- Soft scrubbing surface of a roller that sweeps tile, liner or concrete under water.
- Datum: the roller's axis and the middle of its length.
- It sits on a stiff core 128 mm long, 58.8 mm across in the middle and 57.5 mm at each end.
- The core turns it with 0.2 N m at up to 75 rpm, and nothing else drives it.
- The pool floor lies 40.06 mm from the axis; the scrubbing parts should press on it lightly.
- The housing round the roller has a radius of 43.5 mm.
- Leaves and grit must pass; the surface must not scratch a vinyl liner.
- Worn ones are replaced without glue.
- Chlorine and salt at 5 to 35 °C.
- Demand is 80,000 a year.

Grip without glue comes from stretch. The bore is moulded 0.65 mm smaller in radius than the core and follows its taper to both ends, so the ring sits about 2% stretched and can't creep off. TPE gives that stretch and is soft on liners.

Fins do the scrubbing: 20 rows of seven, 9 mm high, 1.8 mm thick at the root and 1.1 mm at the tip. Slits of 1.2 mm part the seven, so each bends alone over grit or a joint. Free, the tips lie at 40 mm radius. The stretch brings them to about 40.6 mm, half a millimetre into the floor and nearly 3 mm clear of the housing.

A bead 1.4 mm high stiffens each end. A shallow groove with four tabs runs along the ring. The mould closes four slides round a mandrel, five rows to each; the soft fins bend as the slides draw off, and the ring is then blown off the mandrel.

The part in build123d (millimetres):

```python
"""Brush skin. Rows of slit fins, with the seam and its tabs on +x; drawn free, the core stretches it by 2%.
The roller's axis is z, and z = 0 is one end of the ring; the middle of its length lies at z = 64."""

import math
from build123d import *

DRAFT, FINE_DRAFT = 1, 0.6  # degrees; the bore tapers by the finer one
BRUSH_R = 40
SKIN_R = 31
CORE_R = 29.4
BRUSH_LONG = 128
FIN_ROWS, FINS, FIN_SLIT, FIN_ROOT, FIN_TIP = 20, 7, 1.2, 1.8, 1.1
SEAM_TABS = 4
SKIN_RIM = (1.4, 2.4)  # the bead round each end: height, width
SKIN_STRETCH = 0.65


def lean(height, degrees=DRAFT):
    return abs(height) * math.tan(math.radians(degrees))


def slab(x0, x1, y0, y1, z0, z1):
    return Solid.make_box(abs(x1 - x0), abs(y1 - y0), abs(z1 - z0), Plane((min(x0, x1), min(y0, y1), min(z0, z1))))


def half_section(*points):
    """A sketch through (radius, z) points, to be revolved about z."""
    return Face(Wire.make_polygon([(r, 0, z) for r, z in points]))


def prism(wire, way):
    return Solid.extrude(Face(wire), way)


step, half = (BRUSH_LONG + FIN_SLIT) / FINS, 180 / FIN_ROWS
blade = Wire.make_polygon([(SKIN_R - 0.5, -FIN_ROOT / 2), (BRUSH_R, -FIN_TIP / 2), (BRUSH_R, FIN_TIP / 2), (SKIN_R - 0.5, FIN_ROOT / 2)])
fin, bore = prism(blade, (0, 0, step - FIN_SLIT)), CORE_R - SKIN_STRETCH
mouth_r, (high, wide) = bore - lean(BRUSH_LONG / 2, FINE_DRAFT), SKIN_RIM
rim = [(SKIN_R + high, 0), (SKIN_R + high, wide - 0.4), (SKIN_R, wide)]
with BuildPart() as skin:
    revolve(half_section((mouth_r, 0), *rim, *[(r, BRUSH_LONG - z) for r, z in reversed(rim)], (mouth_r, BRUSH_LONG), (bore, BRUSH_LONG / 2)), Axis.Z)
    add([Rot(0, 0, half + 360 * row / FIN_ROWS) * Pos(0, 0, k * step) * fin for row in range(FIN_ROWS) for k in range(FINS)])
    add(slab(SKIN_R - 0.5, SKIN_R + high + 1, 0.9, 2.1, 0, BRUSH_LONG), mode=Mode.SUBTRACT)
    add([slab(SKIN_R - 0.5, SKIN_R + 1.4, -1.2, 0.9, 2 * k * step + 2.5, (2 * k + 1) * step - 3.7) for k in range(SEAM_TABS)])

result = skin.part
```
